A lithium-ion pack of 195 g lies in a bay in the belly of a robot vacuum cleaner, and this part closes the bay from below, 50,000 a year; safety rules ask for UL 94 V-0 and for access with a tool only. From the bay's centre (x forward, y left), the bay measures 70 by 39 mm, a niche for the pack's lead joins it from x 4 to 32 and up to y 40, and the chassis has bosses, with 2.3 mm pilot holes for 2.9 mm tapping screws, at (18, 47.5) and (−16, −27.5). The seat round bay and niche lies 4.2 mm above the belly's face, a foam pad presses the pack down with about 10 N, and a water tank lies against the belly, so nothing may stand proud of it.

PC-ABS V0 meets the flame class and moulds well. One plate covers both bay and niche, with an ear under each boss. Two tapping screws through the ears make a screwdriver necessary.

The door fills the 4.2 mm between seat and belly. Solid, it would be heavy and would sink, so it is a 1.6 mm plate with a 1.3 mm rim standing downward. The rim stiffens it against the pad's 10 N and ends flush with the belly. The flat side faces the pack, which finds no edge to rub on.

The hollow also takes the screws' heads: they are 2.4 mm high and have 2.6 mm of depth, so they stay clear of the tank. The plate overlaps the bay's edge by 1.4 mm. Everything draws in one direction, and the sprue sits on the inner face, under the niche, where its mark touches nothing.

The part in CadQuery (millimetres):

```python
"""Battery door, drawn in the robot's place: x forward, y left, z up from the floor. The bay's centre lies at x = -86, y = -43, and the belly's face at z = 15."""

import cadquery as cq

RIB = 1.3
DRAFT = 0.7
CLEAR = 3.2
BELLY = 15
PACK = (-120, -52, -61.5, -24.5)
PACK_Z = 19.2
DOOR_SCREWS = [(-68, 4.5), (-102, -70.5)]
NICHE = (-82, -54, -25, -3)


def rect(x0, x1, y0, y1, r, grow):
    return (
        cq.Sketch()
        .push([((x0 + x1) / 2, (y0 + y1) / 2)])
        .rect(x1 - x0 + 2 * grow, y1 - y0 + 2 * grow)
        .reset()
        .vertices()
        .fillet(r)
    )


def door_block(grow, start, end):
    """The door over bay and niche, and its two ears, narrowing from start to end."""
    x0, x1, y0, y1 = PACK
    base = cq.Workplane("XY", origin=(0, 0, start))
    height = end - start

    bay = base.placeSketch(rect(*PACK, 4 + grow, 2.4 + grow)).extrude(height, taper=DRAFT)
    niche = base.placeSketch(
        rect(*NICHE[:2], y0 + 9, NICHE[3], 4 + grow, 2.4 + grow)
    ).extrude(height, taper=DRAFT)
    block = bay.union(niche)

    width = 9.6 + 2 * grow
    middle = (y0 + y1) / 2
    for x, y in DOOR_SCREWS:
        ear = (
            base.pushPoints([(x, (y + middle) / 2)])
            .slot2D(abs(y - middle) + width, width, 90)
            .extrude(height, taper=DRAFT)
        )
        block = block.union(ear)
    return block


result = (
    door_block(0, PACK_Z, BELLY)
    .cut(door_block(-RIB, BELLY, PACK_Z - 1.6))
    .copyWorkplane(cq.Workplane("XY", origin=(0, 0, PACK_Z)))
    .pushPoints(DOOR_SCREWS)
    .hole(CLEAR)
)
```
